- Job: the friction ring of a motor's holding brake. It is carried by a thin steel disc and clamped between two flat steel faces.
- Holding torque: at least 1.3 N·m, even when friction falls to 0.25. Clamping force: 157 N.
- Carrier disc: 35.2 mm across, 1.2 mm thick, with six round notches of 3 mm diameter centred on its rim. It lies midway between the faces.
- Distance between the faces when clamped: 4 mm. The release gap is only 0.2 mm, so thickness errors count directly.
- Three fixed posts stand outside the ring, their nearest points 19.2 mm from the axis. One face has notches that begin at radius 18.85 mm.
- Temperature: up to 120 °C.
- Quantity: 10,000 a year.

Torque grows with radius, so the ring sits as far out as its neighbours allow. At 37.6 mm outside it ends just inside the notches and clears the posts by 0.4 mm. With a 31 mm bore the mean radius is 17.15 mm, and two faces hold 2 × 0.25 × 157 × 17.15 = 1.35 N·m. The area of 356 mm² keeps the pressure at 0.44 MPa.

The material is a phenolic (bakelite) friction compound, hot pressed round the disc from a weighed charge. It wraps the rim, with 1.4 mm on each side and 1.2 mm beyond the edge, and fills the six notches. Torque therefore passes through keyed shapes, not through a glue joint.

Two bonded rings would add glue lines to a 4 mm stack that has only 0.2 mm of gap to spare. Here both faces are turned to thickness after pressing, with the disc inside.

The part in FreeCAD (millimetres):

```python
"""Brake lining. Round the disc, whose middle is at z = 0."""

import FreeCAD as App
import Part
from FreeCAD import Vector

DISC_D, DISC_T, DISC_NOTCHES, DISC_NOTCH_D, LINING_BORE, LINING_D, LINING_T = 35.2, 1.2, 6, 3, 31, 37.6, 4


def ring(bore, outside, length):
    return Part.makeCylinder(outside / 2, length).cut(Part.makeCylinder(bore / 2, length))


def make_brake_disc():
    """The disc's rim with its notches; the hub's hole lies inside the lining's bore."""
    disc = Part.makeCylinder(DISC_D / 2, DISC_T)
    notch = Part.makeCylinder(DISC_NOTCH_D / 2, DISC_T, Vector(DISC_D / 2, 0, 0))
    notches = [notch.rotated(Vector(0, 0, 0), Vector(0, 0, 1), i * 360 / DISC_NOTCHES) for i in range(DISC_NOTCHES)]
    disc = disc.cut(notches)
    return disc.rotated(Vector(0, 0, 0), Vector(0, 0, 1), 180 / DISC_NOTCHES)


stock = 0.0

lining = ring(LINING_BORE, LINING_D, LINING_T + 2 * stock).translated(Vector(0, 0, -LINING_T / 2 - stock))
lining = lining.cut(make_brake_disc().translated(Vector(0, 0, -DISC_T / 2)))

result = lining
Part.show(result)
```
